Please design the ring that joins a clear window to the metal housing of an underwater scanner.

Take the housing's end face as datum. The housing is aluminium, 277 mm outside and 246 mm bore, with a 1.5 mm chamfer at the bore. The window is a plain acrylic ring, 271.5 mm outside and 204 mm bore, standing square on the same axis. Four M10 rods on a 190 mm circle pass through and pull the stack together.

Sea water at 4.0 MPa surrounds it and the inside must stay dry. Pressure pushes the window toward the housing with 233 kN. Temperature runs from -2 to 40 °C, and the acrylic must be free to grow and shrink. Cover no more than 5 mm of the window's outside. We need 24 a year.

The ring has to seal on two faces and carry 233 kN between parts of different width. I turn it from thick 6061 tube, mill the seal grooves and hard anodise it against salt water.

The window's inner part overhangs the housing wall by about 22 mm. With 9.2 MPa on that overhang, a 12 mm plate bends to roughly 97 MPa, against 276 MPa yield. At 6 mm it would be four times that and yield.

Each face has a groove 4 mm wide and 2.3 mm deep for 3 mm cord, a 23% squeeze. Both lie on a 131 mm radius, the middle of the housing's wall. An 8 mm spigot, 245.8 mm across, centres the ring in the housing.

On the other face a lip 3 mm high locates the window with 0.4 mm to spare all round. From 20 to 40 °C acrylic outgrows aluminium by 0.13 mm there. The 204 mm bore clears the rods by 2 mm.

CAD program (build123d, mm):

```python
"""Window seat. z = 0 lies on the housing; the window stands on the other face, inside the lip, free to shrink."""

import math
from build123d import *

SCAN_D = 277
SCAN_BORE = 246
WINDOW_D = 271.5
WINDOW_BORE = 204
SEAT_T = 12
SEAT_SPIGOT = 8
SEAT_LIP = 3
FACE_GROOVE, WINDOW_SEAL = (4, 2.3), 131  # ISO 3601-2 face groove for 3 mm cord, and its radius in the window seats
Z = Vector(0, 0, 1)


def outline(*points):
    """A face through points. A third number rounds that corner (a negative one chamfers it); a fourth bows the side that leaves it to the right, with that radius."""
    corners, edges = [], []
    for before, point, after in zip(points[-1:] + points[:-1], points, points[1:] + points[:1]):
        here, size = Vector(*point[:2]), point[2] if len(point) > 2 else 0
        u, v = ((Vector(*other[:2]) - here).normalized() for other in (before, after))
        half = math.radians(u.get_angle(v)) / 2
        back = size / math.tan(half) if size > 0 else -size
        corners.append((here + u * back, here + v * back))
        if size > 0:
            edges.append(Edge.make_three_point_arc(corners[-1][0], here + (u + v).normalized() * (size / math.sin(half) - size), corners[-1][1]))
        elif size:
            edges.append(Edge.make_line(*corners[-1]))
    for point, (_, a), (b, _) in zip(points, corners, corners[1:] + corners[:1]):
        if len(point) > 3:
            rise = math.copysign(abs(point[3]) - math.sqrt(point[3] ** 2 - (b - a).length ** 2 / 4), point[3])
            edges.append(Edge.make_three_point_arc(a, (a + b) / 2 + (b - a).normalized().cross(Z) * rise, b))
        elif (b - a).length > 1e-6:
            edges.append(Edge.make_line(a, b))
    face = Face(Wire(edges))
    return face if face.normal_at().Z > 0 else -face


def section(*points):
    """Half the section of a round piece: radius, height."""
    return Plane.XZ * outline(*points)


def face_groove(radius, z):
    """Sinks an O-ring groove into a face at that height."""
    (width, depth), inner = FACE_GROOVE, radius - FACE_GROOVE[0] / 2
    add(Solid.revolve(section((inner, z - depth), (inner + width, z - depth), (inner + width, z + depth), (inner, z + depth)), 360, Axis.Z), mode=Mode.SUBTRACT)


r, fit, bore, lip = SCAN_D / 2, SCAN_BORE / 2 - 0.1, WINDOW_BORE / 2, WINDOW_D / 2 + 0.4
with BuildPart() as part:
    revolve(section((bore, 0), (fit - 6, 0), (fit - 6, -SEAT_SPIGOT), (fit, -SEAT_SPIGOT, -1), (fit, 0), (r, 0), (r, SEAT_T + SEAT_LIP, -0.5), (lip, SEAT_T + SEAT_LIP, -0.5), (lip, SEAT_T), (bore, SEAT_T)), Axis.Z)
    for z in (0, SEAT_T):
        face_groove(WINDOW_SEAL, z)

result = part.part
```
